A tool head travels along this beam, which bridges two columns of a bench robot.

Datum: mid-length, mid-height, on the drive motor's mounting face; x right, y forward, z up.
- Column tops at z −59, x ±343.5, from y −65 to +45: M6 at y −6 and −37, a 4 mm dowel at x ±333.5, y −4.5.
- Two 15 mm ball rails, 640 mm long, centred on x 10 at z ±38, seated at y 19. They must lie straight and parallel.
- Behind the face at x 304, a 57 mm motor, 76 mm long, its shaft forward. The belt's idler is at x −288. Belt pull reaches 188 N.
- The carriage passes at y 35; nothing may reach it.
- Head load: 118 N at y 200, anywhere along the rails. The tool's point, 374 mm below the datum, may move 0.05 mm.
- Cables rise from both columns and leave upward at x −212, y −19.
- Also screwed to it: a home switch at x −247, z 18, its lead through the web; a buffer at each rail end; a block at x ±349 for the front cover; on top, a cable chain and the strip it lies on; covers over the motor's end and the column bolts.
- Overall width with end covers: at most 725 mm.

Yearly need: 300.

The load hangs 200 mm ahead, so torsion decides the section: 118 N × 0.2 m = 24 N m. I extrude 6063-T6 with a closed rear chamber: 4 mm top and bottom, 3 mm back, 5 mm web. J is about 2.4 × 10⁶ mm⁴. Half the torque over half the 687 mm span twists it by 6.5 × 10⁻⁵ rad. The tool's point hangs under the load, 424 mm from the datum, so it moves 0.03 mm of the 0.05 mm allowed. The motor's opening in the back weakens the right end locally.

The chamber also takes the cables and most of the motor. In front of the web stand two hollow rail seats, 6 mm thick under the rail. Both are milled after extrusion. Only the lower has a shoulder, 2.5 mm high; it sets one rail straight, and the carriage then sets the other. Top and bottom run on as lips to y 33, over the rails and 2 mm short of the carriage.

The beam is 711 mm long. Its column bolts bear on the bottom wall and are reached through 11 mm holes in the top. Four screw ports at each end hold the end covers.

The model, in CadQuery:

```python
"""Beam. Its origin is the brief's datum, but here x points left, y down and z forward.
Columns, chain and axes are placed in the robot's frame: x right, y back, z up."""

import math
import cadquery as cq

X_TRAVEL = 520
OVERRUN = 3
X_SHIFT = 10  # mid-stroke lies right of the middle
WIDTH = 719
BASE_HALF = 327.5
BEAM_DOWEL = (10, 564.5)
SLIP = 0.03
SWITCH_BUSH_D = 8
BEAM_BUSH_D = 19
NEMA23_HOLES = 47.14
NEMA23_PILOT = 38.1
FLOOR_T = 5
CARRIAGE_Z = 35
FORK_SCREW = (24, 12)
ANCHOR_X = (41, 50)
SWITCH_HOLES = 18
SWITCH_BUSH_AT = (-16, -6)  # from a home switch to the hole for its lead
BUMPER_L = 12
RAIL_EDGE = 2.5  # a milled shoulder, so wide and high, sets a rail straight

# A miniature ball rail and its block, to the catalogue.
MGN15_W, MGN15_PITCH, MGN15_BLOCK_L, MGN15_TOP = 15, 40, 42, 16

COLUMN_W = 32
COLUMN_D = 110
COLUMN_Y = 515
COLUMN_PORT_Y = (566, 597)
DUCT_Y = sum(COLUMN_PORT_Y) / 2
BEAM_H, BEAM_END_T, BEAM_WALL, BEAM_WEB_Y, BEAM_LIP, BEAM_SEAT_T = 118, 4, 4, 560, 33, 6
BEAM_HALF, BEAM_BACK = WIDTH / 2 - BEAM_END_T, BEAM_WEB_Y - COLUMN_Y - COLUMN_D
COVER_SCREW_X = 349
BEAM_PORTS = [(v, w) for v in (-50.5, 50.5) for w in (9, -57.5)]
X_RAIL_V = 38
X_BLOCK = 36
X_SWITCH = (247, -18)
X_MOTOR_U = -304
X_IDLER_U = 288
X_RAIL_L = X_TRAVEL + 2 * (OVERRUN + X_BLOCK) + MGN15_BLOCK_L
HATCH_SCREWS = (88, 70)
BEAM_CAP_SCREWS = 52
BEAM_CAP_T = 2
CHAIN_Y = 579
CHAIN_PITCH = 35
CHAIN_START = -247
CHAIN_STRIP_Y, CHAIN_STRIP_SCREW_X = (557, 613), (-150, 80, 310)
BEAM_EXIT_X, BEAM_EXIT = CHAIN_START + CHAIN_PITCH, (24, 18)  # the cables rise into the chain between two of its bars
CHAIN_TONGUE = (20, 9)  # the screws of an end link: beyond its pin, and to each side
BOTH = (-1, 1)
PORT = 3.3  # an extruded screw port has the tap's core size

HALF = BEAM_H / 2
SEAT = CARRIAGE_Z - MGN15_TOP
COLUMN_X = BASE_HALF + COLUMN_W / 2


def about(size, middle=0):
    return middle - size / 2, middle + size / 2


def grid(across, along, middle=0):
    """The corners of a bolt rectangle."""
    return [(x, y) for x in about(across, middle) for y in about(along)]


def strip(y, z):
    """A bar as long as the beam, between two edges along each axis of its section."""
    return (
        cq.Workplane("YZ", origin=(-BEAM_HALF, sum(y) / 2, sum(z) / 2))
        .rect(abs(y[1] - y[0]), abs(z[1] - z[0]))
        .extrude(2 * BEAM_HALF)
    )


def holes(plane, points, d, span):
    """Round cutters, which span these two heights above a plane."""
    return (
        cq.Workplane(plane)
        .workplane(offset=span[0])
        .pushPoints(points)
        .circle(d / 2)
        .extrude(span[1] - span[0])
    )


def turned(plane, profile):
    return cq.Workplane(plane).polyline(profile).close().revolve(360, (0, 0), (0, 1))


def beam_section():
    """A closed rear chamber for motor and cables; a web with two rail seats, the lower with a shoulder; lips over the rails"""
    inner = X_RAIL_V - MGN15_W / 2
    inside = about(BEAM_H - 2 * BEAM_WALL)
    body = strip(about(BEAM_H), (BEAM_BACK, BEAM_LIP)).edges("|X").fillet(1)
    body = body.cut(strip(inside, (BEAM_BACK + 3, 0)).edges("|X").fillet(1))
    body = body.cut(strip(inside, (FLOOR_T, BEAM_LIP)))
    for s in BOTH:
        body = (
            body.union(strip((s * inner, s * HALF), (FLOOR_T, SEAT - 1)))
            .union(strip(about(MGN15_W, s * X_RAIL_V), (FLOOR_T, SEAT)))
            .cut(strip((s * (inner + 3), s * 47), (FLOOR_T, SEAT - BEAM_SEAT_T)))
        )
    body = body.union(strip((inner + MGN15_W, inner + MGN15_W + RAIL_EDGE), (SEAT - 1, SEAT + RAIL_EDGE)))

    # Screw ports, each open toward the given angle
    for v, w in BEAM_PORTS:
        if w < 0:
            body = body.union(strip((v, math.copysign(HALF - 1, v)), (BEAM_BACK + 1, w)))
        opening = 90 + math.copysign(90 if w > 0 else 45, v)
        slot_l = PORT / 2 + 2.5
        slot = (
            cq.Workplane("YZ", origin=(-BEAM_HALF, v, w))
            .transformed(rotate=(0, 0, opening))
            .center(slot_l / 2, 0)
            .rect(slot_l, PORT / 2)
            .extrude(2 * BEAM_HALF)
        )
        body = (
            body.union(holes("YZ", [(v, w)], PORT + 4.4, (-BEAM_HALF, BEAM_HALF)))
            .cut(holes("YZ", [(v, w)], PORT, (-BEAM_HALF, BEAM_HALF)))
            .cut(slot)
        )
    return body


def make_beam():
    beam = beam_section()
    web = (-1, FLOOR_T + 1)
    seat = (SEAT - BEAM_SEAT_T - 1, SEAT + 1)
    # heights above the XZ plane, whose normal points up
    upper = (HALF - BEAM_WALL - 1, HALF + 1)
    lower = (-HALF - 1, -HALF + BEAM_WALL + 1)

    # A pilot for a 57 mm motor, with a way through the wall for its pulley
    pilot = (NEMA23_PILOT + 0.1) / 2
    motor_seat = turned(
        "XZ",
        [(0, 0), (pilot + 0.5, 0), (pilot, 0.5), (pilot, 2), (13, 2), (13, FLOOR_T), (0, FLOOR_T)],
    )
    beam = beam.cut(motor_seat.translate((X_MOTOR_U, 0, 0)))

    # All that a belt drive needs of its bed
    drive_screws = grid(NEMA23_HOLES, NEMA23_HOLES, X_MOTOR_U) + [
        (X_IDLER_U + x, s * FORK_SCREW[1]) for x in (FORK_SCREW[0], sum(ANCHOR_X) / 2) for s in BOTH
    ]
    switch_screws = [(X_SWITCH[0], y) for y in about(SWITCH_HOLES, X_SWITCH[1])]
    switch_bush = (X_SWITCH[0] + SWITCH_BUSH_AT[0], X_SWITCH[1] + SWITCH_BUSH_AT[1])
    beam = (
        beam.cut(holes("XY", drive_screws, 4, web))
        .cut(holes("XY", switch_screws, 3, web))
        .cut(holes("XY", [switch_bush], SWITCH_BUSH_D, web))
    )

    # Rails, their bumpers and the cover blocks
    count = int((X_RAIL_L - 8) // MGN15_PITCH) + 1
    rail_screws = [
        ((k - (count - 1) / 2) * MGN15_PITCH - X_SHIFT, s * X_RAIL_V) for k in range(count) for s in BOTH
    ]
    block_screws = grid(X_RAIL_L + BUMPER_L, 2 * X_RAIL_V, -X_SHIFT) + grid(2 * COVER_SCREW_X, 2 * X_RAIL_V)
    beam = beam.cut(holes("XY", rail_screws, 3, seat)).cut(holes("XY", block_screws, 4, seat))

    # Bolts to the columns, with access from above
    beam_bolts = [(s * COLUMN_X, BEAM_WEB_Y - y) for s in BOTH for y in COLUMN_PORT_Y]
    beam = beam.cut(holes("XZ", beam_bolts, 6.6, lower)).cut(
        holes("XZ", beam_bolts, 11, (-HALF + BEAM_WALL, HALF + 1))
    )

    # Reamed holes that slip over the dowels
    r = (4 + SLIP) / 2
    dowel_hole = turned("XY", [(0, 0), (r + 0.4, 0), (r, -0.4), (r, -BEAM_WALL), (0, -BEAM_WALL)])
    for s in BOTH:
        beam = beam.cut(dowel_hole.translate((s * (COLUMN_X - BEAM_DOWEL[0]), HALF, BEAM_WEB_Y - BEAM_DOWEL[1])))

    # Ways for the cables, and the hatch behind the motor
    bushes = [(s * COLUMN_X, BEAM_WEB_Y - DUCT_Y) for s in BOTH]
    cable_exit = cq.Workplane("XY").box(BEAM_EXIT[0], BEAM_WALL, BEAM_EXIT[1]).edges("|Y").fillet(6)
    hatch = cq.Workplane("XY").box(HATCH_SCREWS[0] - 14, HATCH_SCREWS[1] - 10, 3).edges("|Z").fillet(5)
    beam = (
        beam.cut(holes("XZ", bushes, BEAM_BUSH_D, lower))
        .cut(cable_exit.translate((-BEAM_EXIT_X, -HALF + BEAM_WALL / 2, BEAM_WEB_Y - CHAIN_Y)))
        .cut(hatch.translate((X_MOTOR_U + 5, 0, BEAM_BACK + 1.5)))
    )
    hatch_bolts = grid(*HATCH_SCREWS, X_MOTOR_U + 5)
    beam = beam.cut(holes("XY", hatch_bolts, 3, (BEAM_BACK - 1, BEAM_BACK + 4)))

    # End plates
    for span in ((BEAM_HALF - 10, BEAM_HALF + 1), (-BEAM_HALF - 1, -BEAM_HALF + 10)):
        beam = beam.cut(holes("YZ", BEAM_PORTS, 4, span))

    # Caps: a blind hole ends in its core drill's point
    cap_hole = turned("XY", [(0, 0), (1.5, 0), (1.5, 7), (1.25, 7), (1.25, 8), (0, 8.75)])
    for s in BOTH:
        for z in about(BEAM_CAP_SCREWS, BEAM_WEB_Y - DUCT_Y):
            beam = beam.cut(cap_hole.translate((s * COLUMN_X, -HALF - BEAM_CAP_T, z)))

    # The chain's foot and strip
    chain_screws = [
        (-(CHAIN_START - CHAIN_TONGUE[0]), BEAM_WEB_Y - CHAIN_Y + s * CHAIN_TONGUE[1]) for s in BOTH
    ] + [(-x, BEAM_WEB_Y - (CHAIN_STRIP_Y[1] - 6)) for x in CHAIN_STRIP_SCREW_X]
    return beam.cut(holes("XZ", chain_screws, 3, upper))


result = make_beam()
```
